A walking toy has one of these at each end of its crank shaft, half a turn apart; each moves a leg and an arm. Measure z in mm outward from a plane 0.2 outside the gear case.

- Shaft: steel hexagon, 2.0 across flats, ending at z 0.95.
- The case wall, z -1.3 to -0.2, has a bore of 4.12 that must carry the shaft's end. A gear's hub may butt at z -1.3.
- Leg: a plate from z 1.55 to 3.65 with a hole of 5.1, to be carried round on a circle of 2.0 radius.
- Arm lever: lies on the same moving surface from z 3.95 to 7.45. A fixed rib starts at z 7.75.
- A drop puts 45 N on the leg's hole, or 90 N mm on the shaft.
- It runs dry at about 90 rpm and is pushed on, with nothing else to fasten it.
- 100,000 a year, two per toy.

Leg and arm share one boss, 4.85 mm across and 2.0 mm off the axis. It has no draft, so both ride on a true cylinder along its 6.15 mm. The leg's hole keeps 0.25 mm of play.

The 45 N act 1.3 mm from the boss's solid root: 45 x 1.3 / 11.2 mm³ = 5 MPa. Beyond z 2.0 the boss is cored to a wall of about 1 mm, so that it doesn't sink out of round.

The disc is 9.6 mm across and 1.3 thick and clears the leg by 0.25. On its back a 4.0 mm hub is the shaft's journal, so no separate bearing is needed.

The hexagonal bore is 1.92 mm across flats, 0.08 tight, and its flats carry the torque. It is blind, so the shaft bottoms in it and sets the depth. A hexagon also repeats after half a turn, and one moulding therefore serves both ends; a jig must keep it from going on a flat or two out. Acetal slides dry against leg, lever and case.

CAD program (CadQuery, mm):

```python
"""Crank wheel. z = 0 is the face toward the gear case; the hub is the shaft's journal, and the shaft bottoms in it."""

import math
import cadquery as cq

RIB = 1.0
DRAFT = 1.0
PLAY = 0.25  # on the diameter of a moulded running fit
GAP = 0.2  # end float
LEAD_IN = 0.3
SLOT_PLAY = 0.3
THROW = 2.0
CRANK_DISC, CRANK_THICK, CRANK_HUB = 9.6, 1.3, 4.0
SHAFT_FLATS = 2.0
SHAFT_LONG = 16.0
SHAFT_PRESS = 0.08  # the hexagon carries the torque, and each wheel on it is shut in at both ends
BLADE_X, BLADE_THICK = 8.6, 2.1
HIP_HOLE = 5.1
LEVER_X, FINGER_WIDE = BLADE_X + BLADE_THICK + SLOT_PLAY, 3.5
CRANK_BOSS = HIP_HOLE - PLAY
CASE_HALF, CASE_WALL = 6.85, 1.1
CASE_INNER = CASE_HALF - CASE_WALL


def narrowed(r, length, taper):
    """Radius left at the far end of a tapered length."""
    return r - length * math.tan(math.radians(taper))


def hex_bore(z, depth):
    bore = (
        cq.Workplane("XY", origin=(0, 0, z))
        .polygon(6, (SHAFT_FLATS - SHAFT_PRESS) / math.cos(math.pi / 6))
        .extrude(depth)
    )
    mouth = SHAFT_FLATS / 2 + 0.2
    return bore.union(
        cq.Workplane(obj=cq.Solid.makeCone(mouth, mouth - LEAD_IN, LEAD_IN, pnt=cq.Vector(0, 0, z)))
    )


hub, boss = CASE_WALL + GAP, LEVER_X + FINGER_WIDE - CASE_HALF - GAP - CRANK_THICK

# disc and hub
wheel = (
    cq.Workplane("XZ")
    .polyline(
        [
            (0, -hub),
            (narrowed(CRANK_HUB / 2, LEAD_IN, 30), -hub),
            (CRANK_HUB / 2, LEAD_IN - hub),
            (CRANK_HUB / 2, 0),
            (CRANK_DISC / 2, 0),
            (narrowed(CRANK_DISC / 2, CRANK_THICK, DRAFT), CRANK_THICK),
            (0, CRANK_THICK),
        ]
    )
    .close()
    .revolve(360, (0, 0, 0), (0, 1, 0))
)

crank_pin = (
    cq.Workplane("XY", origin=(THROW, 0, CRANK_THICK))
    .circle(CRANK_BOSS / 2)
    .extrude(boss)
    .faces(">Z")
    .edges()
    .chamfer(LEAD_IN)
)

# drafted core of the boss, open at the top
core_r, core_deep = CRANK_BOSS / 2 - RIB, boss - 0.7
core = cq.Workplane(
    obj=cq.Solid.makeCone(
        narrowed(core_r, core_deep, DRAFT),
        core_r,
        core_deep,
        pnt=cq.Vector(THROW, 0, CRANK_THICK + 0.7),
    )
)

crank = wheel.union(crank_pin).cut(core).cut(hex_bore(-hub, SHAFT_LONG / 2 - CASE_INNER))

result = crank
```
